- The soft face of a vacuum gripper: it seals against carton tops that are uneven or taped.
- It is glued to a flat sheet of 300 x 140 mm with 8 mm corners. Datum: the sheet's centre.
- The sheet has 36 orifices, nine by four at 30 mm pitch, centred. Each needs a chamber of its own, so that one leak doesn't empty the next.
- Button heads, 5.7 mm across and 1.65 mm high, stand on the sheet at (±140, ±61) and (±45, ±61).
- Cartons weigh 10 kg. The grip must be three times their weight, about 300 N, at 0.3 bar.
- It wears and will be replaced, so it must be cheap.
- 1,000 a year for new grippers, plus spares.

A cheap wearing part with one outline and many holes is best cut from foam sheet in one stroke of a steel-rule die. It needs no machining, and its shape is the same right through.

Each orifice gets a round cell. For 300 N at 0.3 bar, 36 cells must be at least 18.8 mm across. I make them 22 mm, which gives 13,685 mm² x 0.03 N/mm² = 410 N. At 30 mm pitch, 8 mm of foam remains between neighbours to seal one from the next.

The foam is 10 mm thick, so it can give way over tape and bulges and still stand well above the 1.65 mm screw heads. Eight holes of 8 mm clear those heads. They lie outside the rows, with at least 6.9 mm of foam between them and the nearest cell, so they don't leak into it.

CAD program (CadQuery, mm):

```python
"""Suction foam."""

import cadquery as cq

PLATE, PLATE_CORNER = (300, 140, 11), 8
FOAM_THICKNESS = 10
CELL_PITCH = 30
CELL_COUNT = (9, 4)
CELL_D = 22


def corners_of(length, width):
    return [(sx * length / 2, sy * width / 2) for sx, sy in ((1, 1), (-1, 1), (-1, -1), (1, -1))]


SHEET_SCREWS = [*corners_of(280, 122), *corners_of(90, 122)]
thickness = FOAM_THICKNESS
cell_d = CELL_D
screw_d = 8

result = (
    cq.Workplane("XY")
    .rect(*PLATE[:2])
    .extrude(thickness)
    .edges("|Z")
    .fillet(PLATE_CORNER)
    .faces(">Z")
    .workplane(origin=(0, 0, thickness))
    .rarray(CELL_PITCH, CELL_PITCH, *CELL_COUNT)
    .hole(cell_d)
    .faces(">Z")
    .workplane(origin=(0, 0, thickness))
    .pushPoints(SHEET_SCREWS)
    .hole(screw_d)
)
```
